Weak fingers pull this piece to unlock a prosthetic knee. It lies on the outside of the thigh socket, whose wall is the datum, and slides on a fixed stud: a 5 mm shank 1 mm high, then a countersunk head that widens to 7 mm and ends 2.3 mm above the wall. The pull takes 9.2 mm and up to 15 N, and about as much travel again is wanted for slack in the cord. The 2 mm nylon cord is gripped inside a brass cross pin, 5.1 mm thick and 12.2 mm long, by two M3 screws in the pin's ends, and its knotted tail must have room behind. The pin has to be held firmly and may not foul the stud. Until fitting, the star nut for the stud hangs on the handle's open end by a paper clip of 0.7 mm wire. 1,500 a year, from a tool without moving cores.

I mould it in PA6 as an open trough, 44 mm long and 12.4 mm wide, with its base on the parting face. The trough opens away from the socket, so the core draws straight out with 1° of draft. The cord's hole and the pin's hole lie across the draw and are drilled in a jig.

At the cord's end a bar, 30 mm wide and 2.4 mm thick, gives a finger room on each side of the cord.

The 2 mm floor has a slot with 20 mm of travel, over twice the pull. It is 5.3 mm wide and countersunk, so the stud's head sinks to within 0.3 mm of the floor. The brass pin sits with its centre 5.1 mm above the socket, and the head passes 0.25 mm under it. The pin is pressed into 5 mm holes through both side walls, which puts the screw threads in brass where nylon would strip. Behind it the trough leaves space for the knot.

The model, in build123d:

```python
"""Handle."""

from math import acos, atan2, cos, degrees, hypot, radians, sin
from build123d import *

handle_l, handle_w, handle_h, handle_wall, handle_round, handle_draft = 44, 12.4, 13, 2, 1, 1
grip_w, grip_t, grip_fillet = 30, 2.4, 1  # finger bar
nipple_seat_d = 5
cord_hole_d = 2.3
cord_z = 5.1
cord_screw_y = 15
stud_y = 31
slot_travel = 20
hang_y = 36.4
hang_d = 2.3
floor_l = 40.3
stud_d = 5
stud_play = 0.3
stud_shoulder_l = 1
DOWN = (Align.CENTER, Align.CENTER, Align.MAX)
ALONG_X = (0, 90, 0)
FAR = 40  # length of a cut that runs out past the open end


def toward(start, angle, length):
    """The point at a length from start, at an angle from the second axis toward the first."""
    return start[0] + length * sin(radians(angle)), start[1] + length * cos(radians(angle))


def tangent(a, b):
    """The straight from circle a to circle b, each (x, y, radius); a negative radius turns clockwise."""
    span = hypot(b[0] - a[0], b[1] - a[1])
    slant = (a[2] - b[2]) / span
    side = atan2(b[1] - a[1], b[0] - a[0]) - acos(slant if abs(slant) < 1 - 1e-9 else round(slant))
    return [(x + r * cos(side), y + r * sin(side)) for x, y, r in (a, b)]


def outline(circles, plane=Plane.XY):
    """A sketch of arcs and their tangents, counter-clockwise; a circle of radius 0 is a corner."""
    straights = [tangent(a, b) for a, b in zip(circles, circles[1:] + circles[:1])]
    with BuildSketch(plane) as sketch:
        with BuildLine():
            for (x, y, r), (_, start), (end, onward) in zip(circles, straights[-1:] + straights, straights):
                if r:
                    first, last = (degrees(atan2(u - x, v - y)) for u, v in (start, end))
                    swing = (last - first) % (360 if r < 0 else -360)
                    ThreePointArc(start, toward((x, y), first + swing / 2, abs(r)), end)
                if hypot(end[0] - onward[0], end[1] - onward[1]) > 1e-4:
                    Line(end, onward)
        make_face()
    return sketch.sketch


def mirrored(half):
    """A symmetric outline from its right half, which runs from bottom to top."""
    return half + [(-x, y, r) for x, y, r in reversed(half) if x]


def at_x(x, outward=1, y=0):
    return Plane((x, y, 0), x_dir=(0, outward, 0), z_dir=(outward, 0, 0))


def bore(plane, at, d, depth, mouth=0):
    """A hole down from a plane, with a 45 degree lead-in, to be subtracted."""
    with BuildPart() as hole:
        with Locations(plane.location * Pos(*at)):
            Cylinder(d / 2, depth, align=DOWN)
            if mouth:
                Cone(d / 2, d / 2 + mouth, mouth, align=DOWN)
    return hole.part


def cross_bore(at, d, width, mouth=0):
    """A hole along x between two faces, with a lead-in at each, to be subtracted."""
    with BuildPart() as hole:
        with Locations(Pos(0, *at) * Rot(ALONG_X)):
            Cylinder(d / 2, width)
        if mouth:
            add(bore(at_x(width / 2), at, d, mouth, mouth))
            mirror(about=Plane.YZ)
    return hole.part


drilled = True

inner = handle_w / 2 - handle_wall
plan = mirrored([(grip_w / 2 - grip_t / 2, grip_t / 2, grip_t / 2), (handle_w / 2 + grip_fillet, grip_t + grip_fillet, -grip_fillet), (handle_w / 2 - handle_round, handle_l - handle_round, handle_round)])
channel = mirrored([(inner - handle_round, grip_t + handle_round, handle_round), (inner, handle_l + 1, 0)])
with BuildPart() as part:
    extrude(outline(plan), handle_h, taper=handle_draft)
    extrude(outline(channel, Plane.XY.offset(handle_wall)), handle_h, taper=-handle_draft, mode=Mode.SUBTRACT)
    # The stud's slot, over twice as long as the pull and countersunk so that the stud's head passes under the brass pin; then a hole and a shortened floor, between which the paper clip is hooked
    with BuildSketch(Plane.XY.offset(stud_shoulder_l - stud_play / 3)) as slot:
        with Locations((0, stud_y - slot_travel / 2)):
            SlotCenterToCenter(slot_travel - stud_play, stud_d + stud_play, rotation=90)
    extrude(slot.sketch, -handle_wall, mode=Mode.SUBTRACT)
    extrude(slot.sketch, handle_wall - stud_shoulder_l + stud_play / 3, taper=-45, mode=Mode.SUBTRACT)
    add(bore(Plane.XY.offset(handle_wall), (0, hang_y), hang_d, handle_wall), mode=Mode.SUBTRACT)
    with Locations((0, floor_l, 0)):
        Box(2 * inner, FAR, handle_wall, align=(Align.CENTER, Align.MIN, Align.MIN), mode=Mode.SUBTRACT)
    if drilled:
        add(bore(Plane.XZ, (0, cord_z), cord_hole_d, 2 * grip_t), mode=Mode.SUBTRACT)
        add(cross_bore((cord_screw_y, cord_z), nipple_seat_d, handle_w), mode=Mode.SUBTRACT)

result = part.part
```
